At the far end of a ball-screw slide, this part holds the screw's last bearing, 8 x 22 x 7 mm, on an axis 50 mm above the underside of a 40 x 20 mm profile that rests on a table. It takes up to 560 N of thrust directed away from the profile, whose end face has M4 threads 10 mm either side of centre and 10 mm up, and 3 mm pins standing out 4 mm, 16.5 mm either side and 16.5 mm up. The bearing's inner face lies 1.5 mm inside the profile's end plane, the shaft with its 14 mm circlip ends 8 mm outside that plane and mustn't stick out, and we need 1,200 a year.

Thrust pushes the bearing outward, so the seat opens toward the profile and ends in a shoulder: 22 mm wide and 5.5 mm deep, then a 19 mm bore. The bore lets the circlip turn freely. A plate 8 mm thick just covers the shaft's end.

Seat and pin holes open on the same face and are milled in one set-up, which puts the bearing on the axis. The screws enter from outside in counterbores 5 mm deep.

The load sits 40 mm above the screws. At their line, counting only the 25 mm of full thickness between and beside the counterbores, the stress is 560 x 40 / (25 x 8² / 6) = 84 MPa, about a third of what 6061-T6 yields at.

The plate measures 41 mm across and reaches 64 mm up, which leaves 3 mm over the bearing. It stops 0.5 mm above the table. It is black anodised.

CAD program (build123d, mm):

```python
"""End plate."""

from build123d import *

AXIS_Z = 50  # height of the screw
PLATE_T = 8
LEAD_IN = 0.5
M4_CLEAR = 4.5
M4_SINK = 8
SINK_DEPTH = 5
DOWEL_SLIP = 3.02
DOWEL_DEPTH, DOWEL_PILOT, PILOT_DEPTH, DOWEL_LEAD = 4.5, 2.8, 5, 0.3
PROFILE_W = 40
PROFILE_H = 20
SLOT_X = 10
PORTS = [(x, PROFILE_H / 2) for x in (-SLOT_X, SLOT_X)]
DOWEL_EDGE = 3.5
END_DOWELS = [(s * (PROFILE_W / 2 - DOWEL_EDGE), PROFILE_H - DOWEL_EDGE) for s in (-1, 1)]
BEARING_D = 22
BEARING_W = 7
BEARING_OUT = 1.5
SEAT_DEPTH, SEAT_SHOULDER_D = BEARING_W - BEARING_OUT, 19
PLATE_R = 2
PLATE_LIFT = 0.5  # only the profile bears on the table
END_PLATE_W, END_PLATE_H = 41, 64
HANGING = (Align.CENTER, Align.CENTER, Align.MAX)
ON_EDGE = (Align.CENTER, Align.MIN)


def across(y):
    """The plane across the slide, y beyond the profile's end: its x runs across, its y is the height; it faces the profile."""
    return Plane.XZ.offset(-y)


def beyond(y):
    """The same plane seen from the far end, with its x reversed."""
    return Plane((0, y, 0), (-1, 0, 0), (0, 1, 0))


def on(plane, points):
    return [plane.location * Pos(*p) for p in points]


def dowel_hole(d):
    with BuildPart() as hole:
        Cylinder(d / 2, DOWEL_DEPTH, align=HANGING)
        Cylinder(DOWEL_PILOT / 2, PILOT_DEPTH, align=HANGING)
        Cone(d / 2, d / 2 + DOWEL_LEAD, DOWEL_LEAD, align=HANGING)
    return hole.part


def bearing_seat():
    """H7 seat of a 608, whose outer ring slides in against the shoulder."""
    with BuildPart() as seat:
        Cylinder(BEARING_D / 2, SEAT_DEPTH, align=HANGING)
        Cylinder(SEAT_SHOULDER_D / 2, PLATE_T, align=HANGING)
        Cone(BEARING_D / 2, BEARING_D / 2 + LEAD_IN, LEAD_IN, align=HANGING)
    return seat.part


seat, dowel = bearing_seat(), dowel_hole(DOWEL_SLIP)
with BuildPart() as plate:
    with BuildSketch(across(PLATE_T)):
        with Locations((0, PLATE_LIFT)):
            RectangleRounded(END_PLATE_W, END_PLATE_H - PLATE_LIFT, PLATE_R, align=ON_EDGE)
    extrude(amount=PLATE_T)
    with Locations(*on(across(0), [(0, AXIS_Z)])):
        add(seat, mode=Mode.SUBTRACT)
    with Locations(*on(across(0), END_DOWELS)):
        add(dowel, mode=Mode.SUBTRACT)
    with Locations(*on(beyond(PLATE_T), PORTS)):
        CounterBoreHole(M4_CLEAR / 2, M4_SINK / 2, SINK_DEPTH)

result = plate.part
```
